Datum: midpoint between the two front posts; distances run aft, then to each side.

- Top floor at the nose of a racing quadcopter. An action camera floats above it on rubber; a flight camera hangs below.
- Posts: four, M3, at 0 and 39.5 aft, ±14.5.
- Rubber dampers: two at 10.2 aft, ±13, and one at 36.5 aft on the centre line. Each has a neck 6.2 mm across and 2 mm long between wider flanges, and must be gripped by the neck.
- Flight camera bracket: two M2 screws at 17 aft, ±11.5.
- Loads at full thrust: 4.5 N from the action camera, 0.7 N from the flight camera.
- Room: propellers pass on both sides; stay within 19 mm of the centre line.
- Outdoors, wet, crashes.
- 3,000 a year.

The dampers decide the thickness: their necks are 2 mm long, so the deck is routed from 2 mm phenolic laminate. The damper holes are 5.9 mm, which squeezes the 6.2 mm necks and stops them rattling.

The outline is a plain rectangle, 46.5 by 36 mm. Its 3.5 mm corners are concentric with the post holes, so 1.9 mm of sheet is left round each 3.2 mm hole. The front damper holes keep 2 mm to the side edges.

Strength is no issue. A window of 5.5 by 18 mm leaves 18 mm of section. With both cameras' 5.2 N in the middle of the 39.5 mm span, that section sees 5.2 × 39.5 / 4 / (18 × 2² / 6) = 4.3 MPa.

The bracket's screws get 2.2 mm holes. Two spare 2 mm holes lie just behind them.

The model, in CadQuery:

```python
"""Camera deck. The origin lies 87 mm aft of the midpoint between the front posts, on the underside; x runs aft and z up."""

import cadquery as cq

PLATE_T = 2
M2_CLEAR = 2.2
M3_CLEAR = 3.2
HALF_WIDTH = 18
CORNER_R = 3.5
POST_Y = 14.5
NOSE_X = -87
MIDDLE_X = -47.5
WINDOW_R = 2
DECK_WINDOW = (-59, 5.5, 18)
DECK_SPARE = (-66.5, 11, 2)  # x, y, diameter
DAMPERS = [(-76.8, -13), (-76.8, 13), (-50.5, 0)]
DAMPER_HOLE = 5.9  # grips the neck
FORK_X, FORK_SCREW_Y = -70, 11.5


def pair(x, y):
    return [(x, -y), (x, y)]


MIDDLE_POSTS = pair(MIDDLE_X, POST_Y)
LONG_POSTS = pair(NOSE_X, POST_Y)
FORK_SCREWS = pair(FORK_X, FORK_SCREW_Y)

window = (
    cq.Workplane("XY")
    .center(DECK_WINDOW[0], 0)
    .rect(*DECK_WINDOW[1:])
    .extrude(PLATE_T)
    .edges("|Z")
    .fillet(WINDOW_R)
)

deck = (
    cq.Workplane("XY")
    .center((NOSE_X + MIDDLE_X) / 2, 0)
    .rect(MIDDLE_X - NOSE_X + 2 * CORNER_R, 2 * HALF_WIDTH)
    .extrude(PLATE_T)
    .edges("|Z")
    .fillet(CORNER_R)
    .cut(window)
)

holes = (
    cq.Workplane("XY")
    .pushPoints(LONG_POSTS + MIDDLE_POSTS)
    .circle(M3_CLEAR / 2)
    .extrude(PLATE_T)
    .pushPoints(DAMPERS)
    .circle(DAMPER_HOLE / 2)
    .extrude(PLATE_T)
    .pushPoints(FORK_SCREWS)
    .circle(M2_CLEAR / 2)
    .extrude(PLATE_T)
    .pushPoints(pair(*DECK_SPARE[:2]))
    .circle(DECK_SPARE[2] / 2)
    .extrude(PLATE_T)
)

result = deck.cut(holes)
```
